- The platform under a BMX rider's shoe; the same part fits left and right.
- Datum: the crank's outer face; distances run outward along the axle.
- The axle has an 18 mm collar up to 8 mm. It is 12 mm thick to 30 mm, then tapers to 8 mm at 80.
- A bush, 14 mm outside, is pressed in from 10 to 22 mm. Two ball bearings, 13 mm outside, are pressed in from 80 to 90 mm. Both need a stop towards the middle.
- The axle's nut, 12 mm across corners, and its tip reach 99 mm. A 16 mm cap, pressed in 4 mm deep, closes the end.
- Either face may come up. Each must grip a wet sole over at least 90 x 80 mm.
- Load: 1,000 N at 58 mm; also knocks on concrete.
- 40,000 a year.

I mould the body in PA6-GF30, because one shot then gives frame, bearing seats and grip studs, and the plastic slides on concrete and doesn't rust.

A round barrel about 20 mm across holds the bearings. Taking the whole load at 58 mm, between bush and bearings, 16.4 Nm on about 540 mm³ is 30 MPa. Round it runs a frame 100 x 92 mm and 16 mm thick, with open windows that let mud through.

Solid beams 9 mm wide would cool slowly and sink, so slots 6 mm deep core them from outside, leaving a 3 mm web. Four slides form these slots and the bore. The body is the same above and below its middle plane, where the mould parts, with 1.5° of draft each way.

Twelve studs stand on each face, their tips 3.5 mm above the frame. The seats for bush and bearings are 0.08 mm tight, and the bore narrows behind each as its stop.

The part in CadQuery (millimetres):

```python
"""Pedal body. Lies flat: the axle runs along y."""

import math

import cadquery as cq

MOULD_DRAFT = 1.5
PEDAL_W, PEDAL_IN, PEDAL_OUT, PEDAL_T, PEDAL_BEAM, PEDAL_SLOT, STUD_H = 100, 8.5, 104, 16, 9, (9, 6), 3.5
COLLAR_L = 8
JOURNAL_FILLET = 2
BUSH_AT = COLLAR_L + JOURNAL_FILLET
BUSH, PEDAL_BEARING, PEDAL_BEARING_AT, PEDAL_ROWS, PEDAL_CAP_D = (12, 14, 12), (6, 13, 5), 80, 2, 16
PEDAL_TIGHT = 0.08  # bush and bearings also lie against shoulders


def turned(*outline):
    """A body of revolution about y from (diameter, y) corners."""
    return cq.Workplane("XY").polyline([(d / 2, y) for d, y in outline]).close().revolve(360, (0, 0, 0), (0, 1, 0))


def pocket(length, width, radius, depth):
    """A rounded rectangle, raised from z = 0 with draft."""
    outline = cq.Sketch().rect(length, width).vertices().fillet(radius)
    return cq.Workplane("XY").placeSketch(outline).extrude(depth, taper=MOULD_DRAFT)


PEDAL_NUT_AT = PEDAL_BEARING_AT + PEDAL_ROWS * PEDAL_BEARING[2]
PEDAL_L = PEDAL_OUT - PEDAL_IN - 3.5
PEDAL_MID, SLOT_LONG, SLOT_END = PEDAL_OUT - PEDAL_L / 2, PEDAL_L - 7, (10.4, 40.5)

long_slot, short_slot = (pocket(length, PEDAL_SLOT[0], 2, PEDAL_SLOT[1]) for length in (SLOT_LONG, SLOT_END[1] - SLOT_END[0]))

# upper half of the frame; its windows widen towards the top
half_t = PEDAL_T / 2
flare = half_t * math.tan(math.radians(MOULD_DRAFT))
plan = cq.Sketch().rect(PEDAL_W, PEDAL_L).vertices().chamfer(6)
body = cq.Workplane("XY", origin=(0, PEDAL_MID, 0)).placeSketch(plan).extrude(half_t, taper=MOULD_DRAFT)
window = pocket(
    PEDAL_W / 2 - 2 * PEDAL_BEAM - 1 + 2 * flare, PEDAL_L - 2 * PEDAL_BEAM + 2 * flare, 4 + flare, half_t
).rotate((0, 0, 0), (1, 0, 0), 180)
middle = (
    cq.Workplane("XY")
    .rect(2 * PEDAL_BEAM + 4 + 2 * flare, PEDAL_L - 2 * PEDAL_BEAM - 8 + 2 * flare)
    .extrude(half_t, taper=MOULD_DRAFT)
    .rotate((0, 0, 0), (1, 0, 0), 180)
)
for side in (1, -1):
    body = body.cut(window.translate((side * (PEDAL_W / 2 + 1) / 2, PEDAL_MID, half_t)))
body = body.cut(middle.translate((0, PEDAL_MID, half_t)))

edge_x, edge_y = (PEDAL_W - PEDAL_BEAM) / 2, (PEDAL_L - PEDAL_BEAM) / 2
studs = [(side * x, PEDAL_MID + y) for x, ys in ((edge_x, (-33, 0, 33)), (24, (-edge_y, edge_y))) for side in (1, -1) for y in ys] + [(0, PEDAL_MID + y) for y in (-15, 15)]
stud = cq.Solid.makeCone(2.3, 1.6, STUD_H)
body = body.union(
    cq.Workplane("XY", origin=(0, 0, half_t)).pushPoints(studs).eachpoint(lambda loc: stud.moved(loc), True)
)
body = body.union(body.mirror("XY"))

body = body.union(
    turned((0, PEDAL_IN), (19.6, PEDAL_IN), (20, 23), (19.5, 40), (18, PEDAL_BEARING_AT - 9), (20.3, PEDAL_NUT_AT), (20, PEDAL_OUT), (0, PEDAL_OUT))
)

for side in (1, -1):  # slots core out the four beams
    beam = cq.Plane((side * PEDAL_W / 2, PEDAL_MID, 0), (0, 1, 0), (-side, 0, 0))
    body = body.cut(cq.Workplane(obj=long_slot.val().moved(beam.location)))
    for x in (-sum(SLOT_END) / 2, sum(SLOT_END) / 2):
        beam = cq.Plane((x, PEDAL_MID + side * PEDAL_L / 2, 0), (1, 0, 0), (0, -side, 0))
        body = body.cut(cq.Workplane(obj=short_slot.val().moved(beam.location)))

seat, bush, bush_end = PEDAL_BEARING[1] - PEDAL_TIGHT, BUSH[1] - PEDAL_TIGHT, BUSH_AT + BUSH[2]
body = body.cut(
    turned((0, PEDAL_IN), (bush, PEDAL_IN), (bush, bush_end), (13, bush_end), (10.5, PEDAL_BEARING_AT), (seat, PEDAL_BEARING_AT), (seat, PEDAL_NUT_AT),
           (PEDAL_CAP_D - 0.4, PEDAL_NUT_AT), (PEDAL_CAP_D - 0.1, PEDAL_OUT - 4), (PEDAL_CAP_D, PEDAL_OUT - 4), (PEDAL_CAP_D, PEDAL_OUT), (0, PEDAL_OUT))
)

result = body
```
